Ten suction spindles each have a small valve that joins them either to vacuum or to a puff of air. This part feeds all ten valves and carries them.

- Valves are 10 mm wide, in a row at 15 mm pitch. From a valve's lower end, the vacuum port is at 15 mm and the air port at 34 mm, both on its centre line.
- Each is held by M2 screws at 5 and 25 mm, which need 8 mm of thread.
- The part sits on two pillars with M4 threads, 164 mm apart, 1 mm above the valves' lower ends. Motors stand 2 mm behind the pillars' front faces.
- Vacuum 0.8 bar below ambient; air up to 0.5 MPa. No leaks between the two.
- Supplies arrive at the left end through fittings with M6 threads.
- It rides on a fast head, so keep it under 0.5 kg.
- 600 a year.

Two long passages side by side are slow to drill through 176 mm, but an extrusion can have them from the start. So the bar is a 6063 profile, 16 x 50 mm, with two 5 mm galleries, sawn to length. Short 2.5 mm holes from the front open each gallery at every valve.

Five millimetres is also the core size for M6, so both ends are tapped directly: fittings go in on the left, sealed plugs on the right. No second drilling is needed.

The galleries lie in the middle of the depth, with 5.5 mm of metal before and behind. The M2 threads end level with their centres, but pass at least 5.5 mm above or below them, so no screw can break in. The 4.5 mm pillar holes sit outside the row of valves. The bar weighs about 0.36 kg and is anodised.

The part in CadQuery (millimetres):

```python
"""Manifold. Each valve joins its spindle to the vacuum gallery or to the blow gallery above it.

The valves' lower ends are at z = 134 and the pillars' front faces at y = 10; the valves sit on the +y face, and the left end is at -x.
"""

import cadquery as cq

SIDES = (-1, 1)


def both(points):
    """The points and their mirror images, left and right."""
    return [(side * u, v) for u, v in points for side in SIDES]


def row(count, pitch, middle=0):
    return [middle + pitch * (k - (count - 1) / 2) for k in range(count)]


CLEAR = {2: 2.4, 3: 3.4, 4: 4.5, 5: 5.5, 6: 6.6, 8: 9, 10: 11}
SPINDLES = row(10, 15)
MANIFOLD_Y, MANIFOLD, MANIFOLD_Z, MANIFOLD_HALF, PILLARS = 10, (16, 50), 152, 88, both([(82, 135)])
GALLERY_Z = 149
BLOW_Z = 168
GALLERY_D = 5
VALVE_SCREWS_Z = (139, 159)


def tap(workplane, d, points, depth):
    """Tapped holes, at the major diameter."""
    return workplane.pushPoints(points).circle(d / 2).extrude(depth)


VALVE_SCREWS = [(x, z) for x in SPINDLES for z in VALVE_SCREWS_Z]
GALLERIES = [(MANIFOLD_Y + MANIFOLD[0] / 2, z) for z in (GALLERY_Z, BLOW_Z)]

front, middle = MANIFOLD_Y + MANIFOLD[0], MANIFOLD_Y + MANIFOLD[0] / 2
part = (
    cq.Workplane("XY", origin=(0, middle, MANIFOLD_Z))
    .box(2 * MANIFOLD_HALF, *MANIFOLD)
    .copyWorkplane(cq.Workplane("YZ", origin=(-MANIFOLD_HALF, 0, 0)))
    .pushPoints(GALLERIES)
    .circle(GALLERY_D / 2)
    .cutBlind(2 * MANIFOLD_HALF)
    .copyWorkplane(cq.Workplane("XZ", origin=(0, front, 0)))
    .pushPoints([(x, z) for x in SPINDLES for _, z in GALLERIES])
    .circle(2.5 / 2)
    .cutBlind(front - middle)
    .copyWorkplane(cq.Workplane("XZ", origin=(0, front, 0)))
    .pushPoints(PILLARS)
    .circle(CLEAR[4] / 2)
    .cutBlind(MANIFOLD[0])
)
part = part.cut(tap(cq.Workplane("XZ", origin=(0, front, 0)), 2, VALVE_SCREWS, 8))
for side in SIDES:
    end = cq.Workplane("YZ", origin=(side * MANIFOLD_HALF, 0, 0))
    part = part.cut(tap(end, 6, GALLERIES, -side * 10))

result = part
```
